This lid covers the dust bin of a round floor robot, swings up and forward by 100° and shuts flush with the top. From the hinge axis, the surrounding ring has an inner radius of 130.5 mm about a centre 68.9 mm behind, a fixed panel, 2 mm thick and chamfered 1.1 mm beneath, begins 5.5 mm ahead, the top surface lies 4.2 mm up and the deck 2.8 mm down; for the lid's front edge to dip into, the deck has a trough 6 mm down, from 4.8 mm behind to 7.1 mm ahead, and the ring is cut away at the trough's ends; two lug pairs end 2.8 mm up and leave gaps of 11.2 mm centred 83 mm to either side, their holes turn freely on 2 mm centre-grooved pins, and between them are pockets of 17.6 mm radius with a rear wall 8 mm behind the axis. A push-push latch meets an 8 x 1 mm steel strike on the lid 186.9 mm behind and 0.2 mm down, and releases after 1.3 mm of push and bottoms after 1.5 mm; a hand may load the open lid's free edge with 7 N, and 100,000 are made a year.

A hand on the open lid is the hard case: 7 N x 198 mm is about 1,390 N mm at the hinge. Eight fins, four in each pocket, end in tails that meet the rear wall 12 to 15 mm below the axis. They share about 100 N, or 13 N each. The same fins run on under the lid for some 150 mm and stiffen its 2 mm plate.

The piece is moulded in ABS, with a slide for each hinge hole. The plate has a radius of 129.5 mm, which leaves 1 mm to the ring. Each knuckle grips its pin in a 1.98 mm hole, so the pin turns only in the lugs. Shallow recesses clear the lug tops.

A 1 mm rim under the plate stands 1.35 mm off the deck. It lands after 0.4° of push, just when the latch has had its 1.3 mm, so a hard push doesn't go into the latch.

The model, in FreeCAD:

```python
"""Lid, shut in its place: x points to the robot's right, y forward, z up from the floor under its centre. The hinge axis lies at y = 68.9, z = 73.8."""

import math

import FreeCAD as App
import Part
from FreeCAD import Vector

WALL = 2
RIB_DRAFT = 0.6
HEIGHT = 78
LID_R, SEAM_Y, SEAM_GAP, LID_EDGE = 129.5, 74, 0.8, 1.2
LID_Z = HEIGHT - WALL
DECK_Z = 71
HINGE_Y, HINGE_Z, LID_OPEN, LID_PUSH = 68.9, 73.8, 100, 0.4  # the shut lid is pushed this far in to work its latch
KNUCKLE_X0 = 77.6
KNUCKLE_X1 = 88.4
LUG_T = 5
KNUCKLE_HOLE = 1.98
LUG_TOP = HINGE_Z + 2.8
FINS = 4
TAIL = 15.2
STOP_Y = HINGE_Y - 8
CATCH = (0, -118)
CATCH_TOP = 73.6
STRIKE_D, STRIKE_T = 8, 1
LEAD_IN = 0.4
LEAD_ANGLE = 35
X_AXIS, Z_AXIS = Vector(1, 0, 0), Vector(0, 0, 1)


def slope(angle):
    return math.tan(math.radians(angle))


def outline(corners, x):
    """A face across the x axis through corners (y, z) or (y, z, radius)."""
    points = [Vector(x, c[0], c[1]) for c in corners]
    bends = []
    for k, point in enumerate(points):
        r = corners[k][2] if len(corners[k]) > 2 else 0
        come = (point - points[k - 1]).normalize()
        go = (points[(k + 1) % len(points)] - point).normalize()
        turn = come.getAngle(go)
        reach = r * math.tan(turn / 2)
        middle = point + (go - come).normalize() * (r / math.cos(turn / 2) - r)
        bends.append((point - come * reach, middle, point + go * reach))
    edges = []
    for (start, middle, end), following in zip(bends, bends[1:] + bends[:1]):
        if (end - start).Length > 1e-6:
            edges.append(Part.Arc(start, middle, end).toShape())
        if (following[0] - end).Length > 1e-6:
            edges.append(Part.LineSegment(end, following[0]).toShape())
    return Part.Face(Part.Wire(edges))


def slab(corners, x0, x1):
    """An outline extruded from x0 to x1."""
    return outline(corners, x0).extrude(Vector(x1 - x0, 0, 0))


def drafted(x, z0, z1):
    """A long rib that is 1.2 thick at z0 and widens toward z1 by the draft."""
    ends = []
    for z, half in ((z0, 0.6), (z1, 0.6 + (z1 - z0) * slope(RIB_DRAFT))):
        ends.append(Part.makePolygon([
            Vector(x - half, -90, z),
            Vector(x + half, -90, z),
            Vector(x + half, 90, z),
            Vector(x - half, 90, z),
            Vector(x - half, -90, z),
        ]))
    return Part.makeLoft(ends, True, True)


def mirrored(shape):
    """The same shape on the left side."""
    return shape.mirror(Vector(0, 0, 0), X_AXIS)


LUGS = [(KNUCKLE_X0 - 0.2 - LUG_T, KNUCKLE_X0 - 0.2), (KNUCKLE_X1 + 0.2, KNUCKLE_X1 + 0.2 + LUG_T)]
LID_FRONT = SEAM_Y - SEAM_GAP / 2


def top_disc():
    """The part of the top disc behind the seam's chord, its edges rounded."""
    half = math.sqrt(LID_R**2 - LID_FRONT**2)
    left, right = Vector(-half, LID_FRONT, LID_Z), Vector(half, LID_FRONT, LID_Z)
    arc = Part.Arc(left, Vector(0, -LID_R, LID_Z), right).toShape()
    chord = Part.LineSegment(right, left).toShape()
    disc = Part.Face(Part.Wire([arc, chord])).extrude(Vector(0, 0, WALL))
    top_arc = [e for e in disc.Edges if isinstance(e.Curve, Part.Circle) and e.BoundBox.ZMin > HEIGHT - 0.01]
    disc = disc.makeFillet(LID_EDGE, top_arc)
    top_chord = [e for e in disc.Edges if e.BoundBox.YMin > LID_FRONT - 0.01 and e.BoundBox.ZMin > HEIGHT - 0.01]
    return disc.makeFillet(LID_EDGE / 2, top_chord)


def tail_pad(depth):
    """The point of the shut lid that meets the pocket's rear wall that far under the hinge when the lid is open."""
    on_wall = Vector(STOP_Y - HINGE_Y + (LUG_TOP - HINGE_Z + depth) * slope(RIB_DRAFT), -depth, 0)
    point = Vector(HINGE_Y, HINGE_Z, 0) + App.Rotation(Z_AXIS, LID_OPEN).multVec(on_wall)
    return point.x, point.y


disc = top_disc()

rim = DECK_Z + (HINGE_Y + 125.1) * slope(LID_PUSH)
section = Part.Face(Part.makePolygon([
    Vector(124.1, 0, rim),
    Vector(125.1, 0, rim),
    Vector(125.2, 0, LID_Z),
    Vector(124, 0, LID_Z),
    Vector(124.1, 0, rim),
]))
section.rotate(Vector(0, 0, 0), Z_AXIS, 152)
ring = section.revolve(Vector(0, 0, 0), Z_AXIS, 236)  # meets the deck when the lid is pushed

post_z = CATCH_TOP + 0.3
post_r = (STRIKE_D + 2.4) / 2
seat_z = CATCH_TOP + STRIKE_T
catch = Part.makeCone(post_r, post_r + (LID_Z - post_z) * slope(RIB_DRAFT), LID_Z - post_z, Vector(*CATCH, post_z))
catch = catch.cut(Part.makeCylinder((STRIKE_D + 0.1) / 2, STRIKE_T, Vector(*CATCH, CATCH_TOP)))
catch = catch.cut(Part.makeCylinder((STRIKE_D - 1.5) / 2, LID_Z - seat_z, Vector(*CATCH, seat_z)))

knuckle = [(HINGE_Y - 2.8, HINGE_Z - 2.8, 2.7), (HINGE_Y + 2.8, HINGE_Z - 2.8, 2.7), (HINGE_Y + 2.9, LID_Z), (HINGE_Y - 2.9, LID_Z)]
tip, low = tail_pad(TAIL), DECK_Z + 0.4
fin = [(-76, LID_Z), (-64, low + 1), (STOP_Y - 0.5, low), (HINGE_Y, HINGE_Z - 7.1, 5), tail_pad(TAIL - 3), tip, (tip[0] - 0.1, LID_Z - 0.4), (LID_FRONT, LID_Z - 0.4), (LID_FRONT, LID_Z)]
profile = slab(fin, 70, 95)
parts = []
for k in range(FINS):
    x = KNUCKLE_X0 + 0.75 + k * (KNUCKLE_X1 - KNUCKLE_X0 - 1.5) / (FINS - 1)
    parts.append(profile.common(drafted(x, HINGE_Z - 8, LID_Z)))
# a collar runs against the outer lug
parts.append(Part.makeCylinder(3.3 / 2, 0.5, Vector(KNUCKLE_X1 - 0.5, HINGE_Y, HINGE_Z), X_AXIS))
hinge = slab(knuckle, KNUCKLE_X0 + 0.3, KNUCKLE_X1 - 0.3).multiFuse(parts)
# takes the pin's grooves; its plain ends turn in the lugs
hinge = hinge.cut(Part.makeCylinder(KNUCKLE_HOLE / 2, KNUCKLE_X1 - KNUCKLE_X0, Vector(KNUCKLE_X0, HINGE_Y, HINGE_Z), X_AXIS))
hinge = hinge.cut(Part.makeCone(KNUCKLE_HOLE / 2, KNUCKLE_HOLE / 2 + LEAD_IN * slope(LEAD_ANGLE), LEAD_IN, Vector(KNUCKLE_X1 - LEAD_IN, HINGE_Y, HINGE_Z), X_AXIS))

lid = disc.multiFuse([ring, catch, hinge, mirrored(hinge)])
for x0, x1 in ((LUGS[0][0] - 0.4, LUGS[0][1]), (LUGS[1][0], LUGS[1][1] + 0.4)):
    pocket = Part.makeBox(x1 - x0 + 0.4, LID_FRONT - HINGE_Y + 5, 1, Vector(x0 - 0.2, HINGE_Y - 5, LID_Z))
    lid = lid.cut(pocket).cut(mirrored(pocket))

result = lid.removeSplitter()
Part.show(result)
```
